A cable conduit enters the side of a robot's forearm, which is an aluminium tube of 80 mm outside diameter with a 4 mm wall and a 22 mm hole. The conduit's polyamide elbow fitting has an M25 × 1.5 thread 8 mm long and a hexagon 30 mm across flats, and needs a flat seat. Design the piece that joins the fitting to the round tube, centred on the hole with its axis square to the tube. As the forearm turns, the conduit pulls sideways with up to 50 N, 28 mm above the fitting's seat. Coolant runs over it and mustn't get into the tube. Yearly need: 300.

The tube's wall would hold only 4 / 1.5 = 2.7 turns of the thread, and its round surface gives no seat. So the saddle is hollowed to the tube's 40 mm radius underneath and flat on top, 8.5 mm above the crown. The M25 thread then has its full 8 mm. In a saddle only 8 mm high, the end of the fitting's 8 mm thread meets the tube round the 22 mm hole just as the hexagon meets its seat. That leaves no room for tolerances, and a hexagon that stands off its seat lets coolant in. The other 0.5 mm keeps the thread's end clear of the tube.

It is milled from 6061-T6 flat bar in two set-ups and anodised black. The round body is 38 mm across, because the hexagon measures 34.6 mm over its corners. Two ears, 52 mm over their ends, lie along the tube, where its surface is straight.

Adhesive over the whole hollow seals the joint. Two M4 screws at ±20 mm secure it. They go right through the tube's wall, so they go in with thread-locker, which keeps coolant from creeping in along the threads. Between the polyamide fitting and the anodised saddle it wouldn't cure reliably, so the M25 thread gets a silicone thread sealant instead. With the saddle 8.5 mm high, the pull tips it with 50 × 36.5 = 1,825 N·mm, which is 96 N on the screws over the 19 mm to its edge.

The hexagon's corners can reach over the screw heads, so the counterbores are 4.7 mm deep and the 4 mm heads lie below the seat. That leaves 8.5 − 4.7 = 3.8 mm under the heads, and screws 8 mm long reach 4.2 mm further, through the whole 4 mm wall.

The part in CadQuery (millimetres):

```python
"""Forearm saddle."""

import cadquery as cq

CLEARANCE = 4.5  # M4
COUNTERBORE = 8
CONDUIT_D = 25

FOREARM_D = 80
SADDLE_D = 38
SADDLE_HEIGHT = 8.5  # 0.5 more than the fitting's thread, which so ends clear of the tube
SADDLE_EARS = (52, 12)
SADDLE_SCREWS = [(20, 0), (-20, 0)]

ears = (
    cq.Workplane("XY")
    .pushPoints(SADDLE_SCREWS)
    .circle(SADDLE_EARS[1] / 2)
    .extrude(SADDLE_HEIGHT, both=True)
)
forearm = (
    cq.Workplane("YZ", origin=(0, 0, -FOREARM_D / 2))
    .circle(FOREARM_D / 2)
    .extrude(SADDLE_EARS[0], both=True)
)

saddle = (
    cq.Workplane("XY")
    .circle(SADDLE_D / 2)
    .extrude(SADDLE_HEIGHT, both=True)
    .union(ears)
    # the corners between the disc and its ears
    .edges("|Z")
    .filter(lambda e: abs(e.Center().y) > 1)
    .fillet(3.5)
    .cut(forearm)
)

# M4 x 8 then reach through the tube's wall
saddle = (
    saddle.faces(">Z")
    .workplane(origin=(0, 0, SADDLE_HEIGHT))
    .pushPoints(SADDLE_SCREWS)
    .cboreHole(CLEARANCE, COUNTERBORE, 4.7)
)
saddle = (
    saddle.faces(">Z")
    .workplane(origin=(0, 0, SADDLE_HEIGHT))
    .hole(CONDUIT_D)
)

result = saddle
```
